Folding blade for a drone's two-bladed propeller, 533 mm across with 178 mm pitch, turning clockwise seen from above.

What it must meet:
- It swings on a 5 mm shoulder screw, 17 mm from the shaft, 90 degrees either way from its flying position.
- Nylon washers, 10 mm across, hold it above and below, 6 mm apart.
- The hub has a round pocket of 10.5 mm radius about the screw. Its middle block, 22 mm long, has flats 6.95 mm from the shaft's axis, which stop the folded blade.
- Neighbouring shafts are 561 mm apart at the blades' height, where they are closest.
- Full thrust is 25 N a blade at 5,300 rpm, in short bursts. Steady hover at full load is 12.7 N at about 3,800 rpm. Take the thrust to act 165 mm from the screw.
- Rain and sun. Low price matters, as blades are replaced often.
- 12,000 a year, plus spares.

Glass-filled nylon, PA6-GF30, is moulded in a tool parted along the leading and trailing edges. That gives the twisted surface at a low price.

The root decides the strength. It is a flat bar 20 mm wide and 6 thick, which fills the room between washers and clears the pocket by 0.5 mm. Through the 5.2 mm hole about 86 mm³ is left. Full thrust gives 25 N x 165 mm = 4.1 N m, about 48 MPa, and the blade's pull of about 1,100 N at that speed adds 13: about 61 MPa in all. In full-load hover, bending and the pull of a 33 g blade add up to about 30 MPa. Wet nylon may stand only about 35 MPa in fatigue, so this needs an endurance test, with bursts at full thrust.

From the root the bar blends without a step into the aerofoil. The chord is widest, 47 mm, 80 mm out, and the angle falls from 20 to 6 degrees at the tip to keep the pitch. The trailing edge is 0.9 mm thick so that it fills.

The part in build123d (millimetres):

```python
"""Propeller blade CW. The origin is on the screw's axis, midway between the washers and 17 mm from the shaft; x runs to the tip, z is up."""

from math import cos, radians, sin, tan
from build123d import *

HUB_BLOCK = (22, 13.9)
ROOT_T = 6
ROOT_R = 10
PIVOT_D = 5
ROOT_SEAT = 5  # the root is flat under its washers, and blends from there into the aerofoil
BLADE_NOSE, BLADE_EDGE = 0.03, 0.45  # the round leading edge's share of the chord, and half of the trailing edge's thickness
BLADE = [(ROOT_SEAT, 2 * ROOT_R, ROOT_T, 0, .5, 0, 1), (HUB_BLOCK[0] / 2, 2 * ROOT_R, 5.6, 0, .5, 0, 1), (27, 28, 5.2, 9, .47, .3, .8), (40, 37, 4.8, 18, .42, 1.1, .4), (58, 45, 4.4, 20, .38, 1.9, .1), (80, 47, 4, 16.5, .37, 2.1, 0),
         (110, 44, 3.4, 12.5, .37, 2, 0), (145, 38, 2.9, 10, .37, 1.7, 0), (180, 31, 2.4, 8, .37, 1.4, 0), (215, 24, 2, 7, .35, 1.1, 0), (238, 17, 1.7, 6.5, .28, .7, 0), (249.5, 9, 1.4, 6, .15, .3, 0)]
CUT = Mode.SUBTRACT
UP = (Align.CENTER, Align.CENTER, Align.MIN)
FLIP = Rot(180, 0, 0)


def rod(d, z0, z1, places=((0, 0),), frame=Pos(), draft=0, mode=Mode.ADD):
    """Round bosses along the z of a frame, d across at z0, which narrow toward z1 by their draft."""
    with Locations(*[frame * Pos(x, y, z0) * (FLIP if z1 < z0 else Pos()) for x, y in places]):
        if draft:
            Cone(d / 2, d / 2 - abs(z1 - z0) * tan(radians(draft)), abs(z1 - z0), align=UP, mode=mode)
        else:
            Cylinder(d / 2, abs(z1 - z0), align=UP, mode=mode)


def hole(d, z0, z1, places=((0, 0),), frame=Pos(), draft=0):
    rod(d, z0, z1, places, frame, draft, CUT)


def blade_plane(x, angle):
    return Plane((x, 0, 0), (0, cos(radians(angle)), sin(radians(angle))), (1, 0, 0))


def mean_line(share, chord, ahead, camber):
    return Vector((ahead - share) * chord, 4 * camber * share * (1 - share))


def aerofoil(x, chord, thick, angle, ahead, camber, full):
    shape = [(1 - full * BLADE_NOSE, 0), (0.8, 0.42), (0.55, 0.82), (0.3, 1), (0.12, 0.8), (BLADE_NOSE, 0.36)]  # share of the chord, share of the thickness
    edge, nose = BLADE_EDGE + full * (thick / 2 - BLADE_EDGE), 4 / 3 * BLADE_NOSE * chord
    back = [mean_line(s, chord, ahead, camber) + (0, edge + t * (thick - 2 * edge) * 0.62) for s, t in shape]
    face = [mean_line(s, chord, ahead, camber) - (0, edge + t * (thick - 2 * edge) * 0.38) for s, t in shape]
    with BuildLine(mode=Mode.PRIVATE):
        upper, lower = [Line(side[0], side[-1]) if full == 1 else Spline(*side) for side in (back, face[::-1])]
        front = Bezier(back[-1], back[-1] + (upper % 1) * nose, face[-1] - (lower % 0) * nose, face[-1])
        rear = Bezier(face[0], face[0] + (lower % 1) * full * nose, back[0] - (upper % 0) * full * nose, back[0]) if full else Line(face[0], back[0])
    return blade_plane(x, angle) * Face(Wire([upper, front, lower, rear]))


def make_propeller_blade_ccw():
    root = aerofoil(0, *BLADE[0][1:])
    with BuildPart() as part:
        revolve(split(root, Plane.XZ, Keep.BOTTOM, mode=Mode.PRIVATE), Axis.Z, 180)
        extrude(root, BLADE[0][0], dir=(1, 0, 0))
        loft([aerofoil(*station) for station in BLADE])
        hole(PIVOT_D + 0.2, -ROOT_T, ROOT_T)
    return part.part


with BuildPart() as part:
    add(make_propeller_blade_ccw())
    mirror(about=Plane.XZ, mode=Mode.REPLACE)

result = part.part
```
